A portable milling machine of about 540 kg is sometimes laid on its back, and its 3500 mm aluminium bed must not rest on its own skin. Design the bearing edge for one rear corner.

The corner has a rebate along the full length, 25 mm high and 36 mm deep. Measured from mid-length, M8 threads 23 mm deep sit in the rebate's floor at 0 and every 330 mm out to ±1650, at half its height. End plates close both ends of the rebate; their rear edges lie 40 mm from its floor, and your bearing face must be flush with them. Nothing may stand out of that face.

Each edge takes half the weight, perhaps on only two packings. The machine's feet reach 48 mm further back than the bearing face, so they come off first, or the packings are higher than that. It works outdoors. We need 80 a year.

The rebate and the end plates call for a section of 25 × 40 mm, which is a stock size of bright flat bar. S235 is enough: half the weight is 2.6 kN, and on two packings 20 mm long it presses with 2600 / (2 × 25 × 20) = 2.6 MPa.

The bar is sawn to length, drilled from a jig and painted against rust. No face needs milling. The bar is 3496 mm long, which leaves 2 mm at each end. The bed's full 3500 mm would leave no room between the end plates: a saw cut may be 1 mm over, and in 30 K of cold the aluminium shrinks 3.5 × 0.0116 × 30 = 1.2 mm more than the steel, so the bar would hold an end plate off the bed. Together they take up 2.2 of the 4 mm. It stands 4 mm proud of the bed's back, so the aluminium stays off the ground.

Eleven M8 screws go in from the bearing face. Their heads are countersunk, so nothing catches on the packing. An M8 × 60 screw passes through 40 mm of steel and leaves 20 mm in the aluminium thread, 2.5 times its diameter. The holes are 10 mm, an ISO 273 coarse fit.

The model, in OpenSCAD:

```openscad
// Back strip.

$fn = 96;

FLAT_HEAD = 2.24;  // ISO 10642: head over thread size
BEAM_L = 3500;
STRIP_L = BEAM_L - 4;  // 2 short of the end plate at each end, for the saw and for cold weather
STRIP_W = 40;
STRIP_H = 25;
STRIP_X = [for (k = [-5:5]) 330 * k];  // screws from behind, in ISO 273 coarse holes
STRIP_CLEAR = 10;
eps = 0.01;

// A through hole along +z from the origin, with a 90 degree countersink at its start
module countersunk_hole(size, length, d) {
    lead = (FLAT_HEAD * size - d) / 2;
    rotate_extrude()
        polygon([
            [0, -eps],
            [d / 2 + lead + eps, -eps],
            [d / 2, lead],
            [d / 2, length + eps],
            [0, length + eps]
        ]);
}

// The bed lies on the two strips when it is used flat
module strip() {
    difference() {
        translate([-STRIP_L / 2, 0, -STRIP_H / 2])
            cube([STRIP_L, STRIP_W, STRIP_H]);
        for (x = STRIP_X)
            translate([x, STRIP_W, 0])
                rotate([90, 0, 0])
                    countersunk_hole(8, STRIP_W, STRIP_CLEAR);
    }
}

strip();
```
